- Carries the left ends of two trays, one above the other, and hangs on a plate fixed to the robot's hand.
- Datum: x = 0 at the hand plate's outer face, x outboard; y = 0 at the rear tray screws, y ahead; z = 0 at the upper tray's underside.
- Trays: undersides at z = 0 and −304. M4 screws from above at x = −54, y = 0 and 150. Tray sides reach x = −0.9.
- Hand plate: M4 screws from inboard at y = −5, 30, 65 and 100, z = −20.
- M5 screws below, at x = −54, y = 30 and 82, are tightened from above.
- An aerial with a 6.35 mm thread mounts at y = 180, z = −20.
- Load: 5 kg per tray, shared with the other side; misuse, 340 N on the lower tray's edge, y = 270.
- Room outboard: 30 mm.
- Visible, wiped daily; 300 a year.

Two level seats and an upright between them make a channel, so the frame is one strip of 4 mm stainless 304, laser cut, bent twice and polished. All M4 threads are tapped in the sheet, which saves loose nuts.

The web stands just outside the trays. Its flanges reach 69 mm inboard under them, past the tray screws. Two 11 mm holes in the upper flange let a driver through to the M5 screws.

The lower tray's load acts far ahead of the hand, so the web slants 30° forwards as it goes down. A window opens it into two bars, each 19 mm wide. The 340 N act at the tray screws, 56 mm inboard of the web, and bend the bars inwards: 19 N m on 117 mm³ is 163 MPa. Loads in the web's plane add about 38 MPa. That is about the yield of 304, so such a lean on one end may leave the bars slightly bent. Above the window the web stays whole, up to the hand plate's screws. A 6.6 mm hole takes the aerial.

The part in FreeCAD (millimetres):

```python
"""Left side frame, where it stands on the robot: x = 0 at the robot's middle, y points backwards, z = 0 on the floor.
The brief's datum lies at (269, -200, 1000), and its y runs the other way."""

import math
import FreeCAD as App
import Part
from FreeCAD import Vector

FAR = 2000
SIDES = (1, -1)  # left, right
ARM_X = 198
TRAY_Y = -320
TRAY_Z = (696, 1000)
TRAY_SCREWS = [(s * 215, y) for s in SIDES for y in (120, -30)]
RACK_T, RACK_R, FRAME_X, FLANGE_X = 4, 4, 269, 200
FRAME_BACK, FRAME_FRONT, FRAME_STRIP = -180, -400, (718, 968)
BAR_Y, BAR_SPAN, BAR_W, BAR_SLANT, WINDOW_Z = -218, 100, 22, 30, (730, 872)
HAND_SCREW_Y = (-195, -230, -265, -300)
HAND_SCREW_Z = 980
PALM_SCREWS = [(x, y) for x in (-17, 17) for y in (-230, -282)]
AERIAL_Y, AERIAL_Z = -380, 980
CLEAR = {3: 3.4, 4: 4.5, 5: 5.5, 6: 6.6, 8: 9}


def strip_block(offset):
    """A block out to one side of the bent strip: offset is measured from the strip's middle line."""
    right, bottom, top = web + offset, low - offset, high + offset
    block = Part.makeBox(right - FLANGE_X, 500, top - bottom, Vector(FLANGE_X, -500, bottom))
    bends = [e for e in block.Edges if e.BoundBox.YLength > 1 and abs(e.CenterOfMass.x - right) < 0.01]
    return block.makeFillet(RACK_R + RACK_T / 2 + offset, bends)


def bar_y(z, across=0):
    """The slanted bars' rear edge at a height, or a line so much further ahead."""
    return BAR_Y - across - (FRAME_STRIP[1] - z) * math.tan(math.radians(BAR_SLANT))


def side_prism(points):
    """A prism along x over a polygon of (y, z) points."""
    corners = [Vector(0, y, z) for y, z in points]
    return Part.Face(Part.makePolygon(corners + corners[:1])).extrude(Vector(300, 0, 0))


holes = [(AERIAL_Y, AERIAL_Z, CLEAR[6])]

low, high = TRAY_Z[0] - RACK_T / 2, TRAY_Z[1] - RACK_T / 2
web, (foot, head) = FRAME_X + RACK_T / 2, FRAME_STRIP

strip = strip_block(RACK_T / 2).cut(strip_block(-RACK_T / 2))

outline = side_prism([(bar_y(foot, BAR_SPAN), low - 5), (FRAME_BACK, low - 5), (FRAME_BACK, foot), (bar_y(foot), foot), (bar_y(head), head), (FRAME_BACK, head), (FRAME_BACK, high + 5),
                      (FRAME_FRONT, high + 5), (FRAME_FRONT, head), (bar_y(head, BAR_SPAN), head), (bar_y(foot, BAR_SPAN), foot)])
window = side_prism([(bar_y(WINDOW_Z[k], across), WINDOW_Z[k]) for k, across in ((0, BAR_SPAN - BAR_W), (0, BAR_W), (1, BAR_W), (1, BAR_SPAN - BAR_W))])
outline = outline.cut(window)
corners = [e for e in outline.Edges if e.BoundBox.XLength > 1 and foot - 1 < e.CenterOfMass.z < head + 1]
outline = outline.makeFillet(4, corners)

drills = []
for y, z, diameter in holes + [(y, HAND_SCREW_Z, 4) for y in HAND_SCREW_Y]:
    drills.append(Part.makeCylinder(diameter / 2, 300, Vector(0, y, z), Vector(1, 0, 0)))
for x, y in TRAY_SCREWS:
    if x > 0:
        drills.append(Part.makeCylinder(2, FAR, Vector(x, TRAY_Y + y, 0)))
for x, y in PALM_SCREWS:  # a driver's way to the palm screws
    if x > 0:
        drills.append(Part.makeCylinder(5.5, FAR, Vector(ARM_X + x, y, head)))

part = strip.common(outline)
for drill in drills:
    part = part.cut(drill)

result = part.removeSplitter()
Part.show(result)
```
